Diagonal braces stiffen the top corners of a mesh guard. Each must be removable, so its end needs a piece that fits over the guard's top rail.
- The rail is 30 × 30 mm tube with 3 mm corners, powder-coated, level, and free on top and on both sides.
- The brace is 25 × 25 mm tube. It arrives at 45° in plan, at the rail's mid-height, and joins this piece permanently. Where its centreline arrives is zero along the rail.
- An M6 bolt crosses the rail horizontally 30 mm from zero, at mid-height, through a sleeve that is already in the rail. Its nut, 11.5 mm across corners, sits on the brace's side.
- A person leaning on the guard puts about 500 N along the brace.
- The brace is lowered on from above by one person.
- Six a station make 360 a year; dry hall.

A channel that is open below can be dropped over the rail, and it carries the brace while the bolt goes in. I laser-cut it from 2 mm S235 and fold it twice.

Inside it is 31 mm wide, which leaves 0.5 mm on each side of the rail for paint and small errors. The sides reach 30 mm down, the rail's full height, so the 25 mm brace has a flat face to be welded to.

Cut at 45°, the brace covers 35 mm along the rail, or 18 mm either side of zero. The bolt's nut begins at about 24 mm, so 6 mm stays free for the weld. An overall length of 80 mm leaves 10 mm from the bolt's centre to the end.

Of the 500 N, 354 N runs along the rail. Two 2 mm walls on an M6 bolt take this at 15 MPa.

The part in build123d (millimetres):

```python
"""Saddle."""

from build123d import *

Y = Vector(0, 1, 0)
Z = Vector(0, 0, 1)
CLEAR = {3: 3.4, 4: 4.5, 5: 5.5, 6: 6.6, 8: 9, 10: 11, 16: 18}
FENCE = (30, 30, 1.5, 3)
FT = FENCE[0]
SADDLE_L, SADDLE_T, SADDLE_PLAY, SADDLE_BOLT = 80, 2, 0.5, 30


def sketch(plane, outline, voids=()):
    """Corners are (u, v), or (u, v, radius)."""
    with BuildSketch(plane) as s:
        for corners, mode in [(outline, Mode.ADD)] + [(v, Mode.SUBTRACT) for v in voids]:
            with BuildSketch(mode=mode) as loop:
                Polygon(*[c[:2] for c in corners], align=None)
                for u, v, r in (c for c in corners if len(c) > 2 and c[2]):
                    fillet(loop.vertices().sort_by_distance((u, v, 0))[0], r)
    return s.sketch


def prism(axis, lo, hi, outline, voids=(), mode=Mode.ADD):
    """Extrudes along an axis an outline that is drawn on the other two: (y, z), (x, z) or (x, y)."""
    plane = {"x": Plane.YZ.offset(lo), "y": Plane.XZ.offset(-hi), "z": Plane.XY.offset(lo)}[axis]
    extrude(sketch(plane, outline, voids), amount=hi - lo, dir=plane.z_dir, mode=mode)


def folded(path, t):
    """The section of a sheet that is folded at right angles, inside radius t. The path is its outer face and turns left."""
    ways = [(Vector(b) - Vector(a)).normalized() for a, b in zip(path, path[1:])]
    outer, inner = [], []
    for k, p in enumerate(path):
        near = ways[max(k - 1, 0):k + 1]
        q = Vector(p) + sum((Z.cross(w) * t for w in near), Vector())
        turn = near[0].cross(near[-1]).Z
        outer.append((*p, 2 * t if turn > 0 else t if turn < 0 else 0))
        inner.append((q.X, q.Y, t if turn > 0 else 2 * t if turn < 0 else 0))
    return outer + inner[::-1]


def bosses(d, way, length, spots, mode=Mode.ADD):
    with Locations(*[Plane(p, z_dir=way) for p in spots]):
        Cylinder(d / 2, length, align=(Align.CENTER, Align.CENTER, Align.MIN), mode=mode)


def holes(d, way, depth, spots):
    if spots:
        bosses(d, way, depth, spots, Mode.SUBTRACT)


rail = FT

a = rail / 2 + SADDLE_PLAY + SADDLE_T
with BuildPart() as p:
    prism("x", -SADDLE_L / 2, SADDLE_L / 2, folded([(a, -FT), (a, SADDLE_T), (-a, SADDLE_T), (-a, -FT)], SADDLE_T))
    holes(CLEAR[6], Y, 2 * a, [(SADDLE_BOLT, -a, -FT / 2)])

result = p.part
```
